- Ties together the front ends of the two rails under a robot's spray tank, so that they stay parallel.
- Datum: midpoint between the rails' end faces.
- The rails are 30 x 30 mm slotted aluminium profile, 250 mm apart between centres. Each has an M8 thread, 22 mm deep, in the middle of its end.
- The tank's floor lies on the rails and overhangs their ends by 20 mm, so nothing here may stand above the rails' top.
- Load: about 100 N sideways at the rail ends, from a full tank on a side slope with jolts.
- Mud, rain and spray residues; hands will grip it.
- One per robot, 50 a year.

The tank overhead sets the height, so the bar is cut from the same sort of 30 x 30 mm slotted profile as the rails and finishes level with them. It is anodised 6063-T6.

The joint needs no bracket. An M8 x 20 button-head screw sits in the bar's slot, with its head behind the 2.2 mm lips, and goes 18 mm into the rail's end thread. Tightening it clamps the lips against the rail. To let a 5 mm key reach the head, I drill a 7 mm hole through the bar on each rail's axis, 125 mm either side of the middle. These two holes are the only machining after sawing.

The length is 250 + 30 = 280 mm, so the ends finish flush with the rails' outer faces. The open core at each end takes a push-in cap, which covers the sawn edge where hands grip.

CAD program (CadQuery, mm):

```python
"""Front crossbar, along z; the origin is the bar's own middle, 15 mm in front of the datum."""

import cadquery as cq

LEFT, RIGHT = -1, 1
SIDES = (LEFT, RIGHT)
PROFILE, SLOT_W, SLOT_LIP, SLOT_ROOM, SLOT_DEEP, PROFILE_CORE = 30, 8.2, 2.2, 16.5, 9, 6.8
RAIL_Y = 125


def profile_outline():
    face, mouth, room, corner = PROFILE / 2, SLOT_W / 2, SLOT_ROOM / 2, 1
    lip, floor = face - SLOT_LIP, face - SLOT_DEEP
    slot = [(face, mouth), (lip, mouth), (lip, room), (room + 1.6, room), (floor, floor - 1.6)]
    quarter = [(face, corner - face), *[(u, -v) for u, v in slot], *slot[::-1], (face, face - corner)]
    return [(u * c - v * s, u * s + v * c) for c, s in ((1, 0), (0, 1), (-1, 0), (0, -1)) for u, v in quarter]


def slotted(length):
    return (
        cq.Workplane("XY")
        .workplane(offset=-length / 2)
        .polyline(profile_outline())
        .close()
        .extrude(length)
        .faces(">Z")
        .workplane(origin=(0, 0, 0))
        .hole(PROFILE_CORE)
    )


KEY_HOLE = 7  # lets the key reach the screw in the rail's core
FRONT_BAR_L = 2 * RAIL_Y + PROFILE

key_holes = (
    cq.Workplane("YZ")
    .workplane(offset=-PROFILE / 2)
    .pushPoints([(0, side * RAIL_Y) for side in SIDES])
    .circle(KEY_HOLE / 2)
    .extrude(PROFILE)
)

result = slotted(FRONT_BAR_L).cut(key_holes)
```
